Design the cover that closes a drive wheel's gear case and carries the inner end of the wheel shaft. Measure from the case's joint face, outward positive.

The case offers a 160 mm bore, a 190 mm round face and eight M6 threads evenly round a 175 mm circle, the first 22.5° from the top. A taper roller bearing's outer ring, 80 x 16, has its back at +3.75, with a shim of 0.5 nominal behind it. The shaft ends at +14 and its nut is 52 across. A gear turns inside, its back at −14.

The bearing presses on the cover with about 15 kN radially and 10 kN outward. Oil must stay in, and must drain from low down through an M12 x 1.5 plug. The unit steers about an upright axis 132 inside the joint face, and nothing may swing beyond 178 from it. We build 300 a year.

Everything that matters here is round and concentric, so the cover is turned from continuous-cast ductile iron bar. That needs no pattern, and the dense bar holds oil.

A 12 mm long spigot, 159.88 in diameter, centres it in the case and takes the radial load, which leaves the screws only the thrust: 10 kN / 8 = 1.25 kN each. A groove 4 mm wide in the spigot holds a 3 mm O-ring. The spigot's end stays 2 mm clear of the gear.

The bearing seat is 79.97 for a press fit, with its floor at 4.25 to leave room for the shim. Behind it a 70 mm recess clears the shaft's end by 3 mm, under an 8 mm wall. The flange is 189 across and 10 thick; its rim swings at 171 mm, inside the 178 limit. The drain hole sits 66 below the shaft's axis.

The model, in CadQuery:

```python
"""Side cover. z runs outward along the wheel shaft from the steering axis, so the case's joint face lies at z = 132; x points up."""

import math
import cadquery as cq

CLEAR = {3: 3.4, 4: 4.5, 5: 5.5, 6: 6.6, 8: 9, 10: 11, 12: 13.5, 16: 17.5, 20: 22}
TIGHT = 0.03
EASY = 0.12
DRIVE_WHEEL_R = 115
CASE_R = 95
CASE_FACE = 132
CASE_NOSE = 16
WHEEL_BORES = [(160, 118), (80 - TIGHT, 32), (68, 20), (56, CASE_NOSE)]  # cover, bearing 33208, seal, shaft: diameter and floor
GEAR_SHIM = 0.5  # picked from 0.1 to 1 at assembly, for the bevels' mesh and the bearings' preload
COVER_SCREWS = [(87.5 * math.sin(a), CASE_FACE + 10, DRIVE_WHEEL_R + 87.5 * math.cos(a)) for a in (math.radians(22.5 + 45 * k) for k in range(8))]
DRAIN = (-66, 0, CASE_FACE + 10)
CROWN_Y = (80, 116)
COVER_BEARING = (40, 80, 19.75, 18, 16)


spigot, cup, face = (WHEEL_BORES[0][0] - EASY) / 2, CROWN_Y[1] + COVER_BEARING[2] + GEAR_SHIM, CASE_FACE
bore, rim = WHEEL_BORES[1][0] / 2, CASE_R - 0.5  # radii, as is the spigot's

# Half section, turned about z
cover = (
    cq.Workplane("XZ")
    .polyline([
        (0, face + 17), (35, face + 17), (35, cup), (bore, cup),
        (bore, face - 12 + 0.8), (bore + 0.8, face - 12),
        (spigot - 1, face - 12), (spigot, face - 12 + 1),
        (spigot, face - 8), (77.6, face - 8), (77.6, face - 4), (spigot, face - 4), (spigot, face),
        (rim - 0.5, face), (rim, face + 0.5),
        (rim, face + 10 - 1), (rim - 1, face + 10),
        (55, face + 10), (45, face + 25), (0, face + 25),
    ])
    .close()
    .revolve(360, (0, 0, 0), (0, 1, 0))
)

# Screw holes and drain, from the flange's outer face
flange = cq.Workplane("XY", origin=(0, 0, face + 10))
cover = (
    cover.copyWorkplane(flange)
    .pushPoints([(x, z - DRIVE_WHEEL_R) for x, y, z in COVER_SCREWS])
    .hole(CLEAR[6], 10)
)
cover = cover.copyWorkplane(flange).pushPoints([DRAIN[:2]]).hole(12, 22)

result = cover
```
